Staff open the rear of a round delivery robot to change its battery. This part closes that opening, flush with the painted skirt. Positions are from the robot's upright axis and the floor.

- Skirt: 255 mm radius up to 258 mm high, curving inward above.
- Opening: 290 × 178 mm, corners of 16 mm, its middle 211 mm up, widening outward by 1° a side. A ledge 7 mm wide runs round it, 3.1 mm below the outer surface.
- Four rubber sockets for 8 mm pegs, each letting go at 15 N, open rearward, 126 mm to each side, 146 and 246 mm up. They run from 196 to 203 mm behind the axis.
- It carries a 19 mm key switch 143 mm up, and at 174 mm a docking receiver with screws 116 mm apart, 238 mm behind the axis. The receiver looks out through a dark pane of about 96 × 30 mm.
- No tools to open it. 1,000 a year.

A curved, painted panel with pegs and bosses on its back suits one ABS moulding. Pegs, bosses and openings all run fore and aft, along the pull, and all but the key switch's hole carry draft.

The wall is 3 mm, so on its ledge the cover ends flush to 0.1 mm, and a 0.6 mm gap runs round its edge. Four hollow 8 mm pegs enter the sockets; the 5 mm bore keeps their roots from being thick lumps that sink the painted face.

All four sockets together hold 60 N, a lot for fingertips on a flush panel. A notch 30 mm wide in the lower edge, 95 mm to one side of the middle, lets a finger get behind one corner and free the pegs one after another.

The pane lies in a 1.5 mm rebate with a 3 mm rim behind it. The key switch gets a flat, sunken seat, since its collar would not bear evenly on the curve.

The model, in CadQuery:

```python
"""Service cover."""

import math
import cadquery as cq

SIDES = (-1, 1)
BACK = (0, 1, 0)
DRAFT = math.tan(math.radians(1))


def pairs(*points):
    """Each point on the left and on the right."""
    return [(side * point[0], *point[1:]) for point in points for side in SIDES]


BASE_R, BASE_WALL = 255, 3
CREASE_Z = 258
BASE_TOP = 358
SHOULDER_R, BASE_TOP_R = 246, 232  # at SLIT_Z, and 1 mm below BASE_TOP
LIP_R = 225
SLIT_Z = 316
COVER_W, COVER_H, COVER_Z, COVER_R = 290, 178, 211, 16
COVER_PEGS = pairs((126, 146), (126, 246))
COVER_EAR_Y = 198
PEG_D = 8
FINGER_X, FINGER_W, FINGER_H = -95, 30, 18  # a notch by which the cover is peeled off, one corner at a time
DOCK_WINDOW_W, DOCK_WINDOW_H, DOCK_Z = 96, 30, 174
SWITCH_Z, SWITCH_D, SWITCH_Y = 143, 19, BASE_R - 2
DOCK_SENSOR_Y = 238
DOCK_SENSOR_PITCH = 116


def boss(at, d, length, taper):
    """A round boss towards the back that starts with d and gains taper on its radius for each millimetre."""
    cone = cq.Solid.makeCone(d / 2, d / 2 + taper * length, length, cq.Vector(*at), cq.Vector(*BACK))
    return cq.Workplane(obj=cone)


def rounded(w, h, r):
    return cq.Sketch().rect(w, h).vertices().fillet(r)


def drafted(at, w, h, r, depth):
    """A rounded rectangle carried depth towards the back, gaining DRAFT on each side for each millimetre."""
    gain = depth * DRAFT
    end = rounded(w + 2 * gain, h + 2 * gain, r + gain).moved(cq.Location(cq.Vector(0, 0, -depth)))
    return cq.Workplane("XZ", origin=at).placeSketch(rounded(w, h, r), end).loft(ruled=True)


def base_form(inset=0.0):
    """The solid drum of the base, inset from its outside, and run on past both ends."""
    step = BASE_TOP - inset
    return (
        cq.Workplane("XZ")
        .moveTo(BASE_R - inset, CREASE_Z)
        .threePointArc((SHOULDER_R - inset, SLIT_Z), (BASE_TOP_R - 0.7 * inset, step - 1))
        .lineTo(LIP_R - 0.8 * inset, step + 0.7)
        .lineTo(LIP_R - 0.8 * inset, 420)
        .lineTo(0, 420)
        .lineTo(0, -20)
        .lineTo(BASE_R - inset, -20)
        .close()
        .revolve(360, (0, 0, 0), (0, 1, 0))
    )


def cover_outline(grow):
    return drafted((0, COVER_EAR_Y + BASE_WALL, COVER_Z), COVER_W + 2 * grow, COVER_H + 2 * grow, COVER_R + grow, 80)


def dock_outline(grow):
    return drafted((0, 240, DOCK_Z), DOCK_WINDOW_W + 2 * grow, DOCK_WINDOW_H + 2 * grow, 5 + grow, 20)


cover = cover_outline(-0.6).intersect(base_form()).cut(base_form(BASE_WALL))

for x, z in COVER_PEGS:
    at = (x, COVER_EAR_Y - 5, z)
    peg = boss(at, PEG_D, 40, DRAFT / 2).cut(boss(at, PEG_D - 3, 40, -DRAFT / 2))
    cover = cover.union(peg.intersect(base_form(1)))

cover = cover.cut(dock_outline(0).cut(base_form(1.5))).cut(dock_outline(-3))

# sunk seat of the main switch
cover = (
    cover.union(boss((0, SWITCH_Y - BASE_WALL, SWITCH_Z), SWITCH_D + 9, BASE_WALL, DRAFT))
    .cut(boss((0, SWITCH_Y, SWITCH_Z), SWITCH_D + 4, BASE_WALL, DRAFT))
    .cut(cq.Workplane("XZ", origin=(0, BASE_R, SWITCH_Z)).circle((SWITCH_D + 0.2) / 2).extrude(6))
)

cover = cover.cut(drafted((FINGER_X, COVER_EAR_Y, COVER_Z - COVER_H / 2), FINGER_W, 2 * FINGER_H, 8, 60))

# bosses for 2.9 mm thread-forming screws, from their faces to the wall
for side in SIDES:
    at = (side * DOCK_SENSOR_PITCH / 2, DOCK_SENSOR_Y, DOCK_Z)
    cover = cover.union(boss(at, 6.2, 15, DRAFT).intersect(base_form(1)))
    cover = cover.cut(boss(at, 2.35, 8.2, -DRAFT / 3))

result = cover
```
